Each side of a leg exerciser has a telescopic link that swings about a fixed post, and this piece joins the two; 3,000 a year, one design for both sides. Take the pivot's axis and the link's mid-plane as datums. The post has an 8 mm journal between a 12 mm shoulder and a 12 mm washer, which stand 6 mm on either side of the mid-plane. The link's inner tube, 15 mm across, runs parallel to the pivot-to-link direction but 53 mm above it, and its sliding outer tube comes up to a face 77 mm from the pivot. The inner tube must neither pull out nor turn. It brings about 430 N and 16 N m of bending. On one side a 1.6 mm sensor lead has to pass from beside the pivot into the tube.

The piece is a thick bell crank with holes from several directions, so I mill it from 22 mm aluminium plate.

The tube is bonded in a socket 22 mm deep and 15.25 mm wide, with about 3.4 mm of metal left at its thinnest sides. An M5 set screw with a dog point, 12.5 mm in from the face, enters the tube. It keeps the tube from turning or pulling out if the bond fails.

At the pivot, a 10 mm bore takes two flanged plastic bushes. Shoulder and washer stand only 12 mm apart, less than the plate's thickness, so both faces are counterbored 12.6 mm wide and 6.1 mm deep. With the same counterbore on both faces, the block fits left and right.

For the lead, a 9 mm cross hole lies 23 mm above the pivot. An 8 mm slanted duct joins it to the floor of the socket, so the lead enters near the axis and moves little. The block is tumbled and anodised.

The part in CadQuery (millimetres):

```python
"""Base block."""

from math import acos, atan2, cos, degrees, dist, radians, sin
import cadquery as cq


def polar(point, length, angle):
    """The point that lies length from point, in the direction angle."""
    return (point[0] + length * cos(radians(angle)), point[1] + length * sin(radians(angle)))


def bearing(a, b):
    """The direction from a to b."""
    return degrees(atan2(b[1] - a[1], b[0] - a[0]))


HANDS = (1, -1)  # the block's two faces
ORIGIN = (0, 0)
BLOCK_REACH, BLOCK_RISE = 77, 53  # from the base pivot to the face where the link starts
POST_D, POST_JOURNAL = 12, 8
SLIDE_D = 15
BASE_T, BASE_R, BASE_HEAD, BASE_HALF, BASE_HOLE, BASE_HOLE_UP = 22, 9.5, 28, 12, 9, 23
BASE_SINK, BASE_SEAT, BASE_SOCKET, BASE_SET, BASE_DUCT_D = 6.1, POST_JOURNAL + 2, 22, 12.5, 8
BOND = 0.25


def turned(*profile):
    """A body of revolution about z, from (radius, z) corners."""
    return cq.Workplane("XZ").polyline(profile).close().revolve(360, (0, 0), (0, 1)).val()


def drilled(d, depth, mouth=0.0, point=True):
    """A hole down from z = 0, with a lead-in of that diameter and the drill's point."""
    lead = [(mouth / 2, 0), (d / 2, (d - mouth) / 2)] if mouth else [(d / 2, 0)]
    return turned((0, 0), *lead, (d / 2, -depth), (0, -depth - 0.3 * d * point))


def touch(point, centre, r, way):
    """Where a line from point touches the circle, on its left (1) or right (-1)."""
    return polar(centre, r, bearing(centre, point) - way * degrees(acos(r / dist(point, centre))))


def facing(point, z_dir):
    """The place at point whose z axis looks along z_dir."""
    return cq.Location(cq.Plane(origin=point, normal=z_dir))


def base_outline():
    """The pivot is at the origin; the link leaves toward -x, and y runs up from the pivot toward the link's tube."""
    top, heel, chin, eye = (-BLOCK_REACH, BLOCK_RISE + BASE_HALF), (BASE_HEAD - BLOCK_REACH, BLOCK_RISE + BASE_HALF), (-BLOCK_REACH, BLOCK_RISE - BASE_HALF), (0, BASE_HOLE_UP)
    return (
        cq.Workplane("XY")
        .moveTo(*touch(chin, ORIGIN, BASE_R, -1))
        .threePointArc(polar(ORIGIN, BASE_R, -60), (BASE_R, 0))
        .lineTo(BASE_R, BASE_HOLE_UP)
        .threePointArc(polar(eye, BASE_R, 30), touch(heel, eye, BASE_R, 1))
        .lineTo(*heel)
        .lineTo(*top)
        .lineTo(*chin)
        .close()
    )


BASE_FLOOR = (BASE_SOCKET - BLOCK_REACH, BLOCK_RISE)
BASE_DUCT = bearing(BASE_FLOOR, (0, BASE_HOLE_UP))
BASE_SET_AT = (BASE_SET - BLOCK_REACH, BLOCK_RISE - 23.5)
BASE_MOUTH = polar((0, BASE_HOLE_UP), BASE_R + 4, BASE_DUCT)
BASE_DUCT_L = dist(BASE_MOUTH, BASE_FLOOR) + 2

block = base_outline().extrude(BASE_T / 2, both=True)
for hand in HANDS:
    sink = drilled(POST_D + 0.6, BASE_SINK, POST_D + 1.2, False)
    block = block.cut(sink.moved(facing((0, 0, hand * BASE_T / 2), (0, 0, hand))))
block = (
    block.faces(">Z")
    .workplane(origin=(0, 0, 0))
    .hole(BASE_SEAT)
    .pushPoints([(0, BASE_HOLE_UP)])
    .hole(BASE_HOLE)
)
socket = drilled(SLIDE_D + BOND, BASE_SOCKET, SLIDE_D + 1, False)
block = block.cut(socket.moved(facing((-BLOCK_REACH, BLOCK_RISE, 0), (-1, 0, 0))))
duct = drilled(BASE_DUCT_D, BASE_DUCT_L)  # way for the sensor cable
block = block.cut(duct.moved(facing((*BASE_MOUTH, 0), (*polar(ORIGIN, 1, BASE_DUCT), 0))))
set_screw = cq.Workplane("XZ", origin=(*BASE_SET_AT, 0))
block = block.cut(set_screw.circle(3).extrude(-5.5))
block = block.cut(set_screw.circle(2.5).extrude(-20))

result = block
```
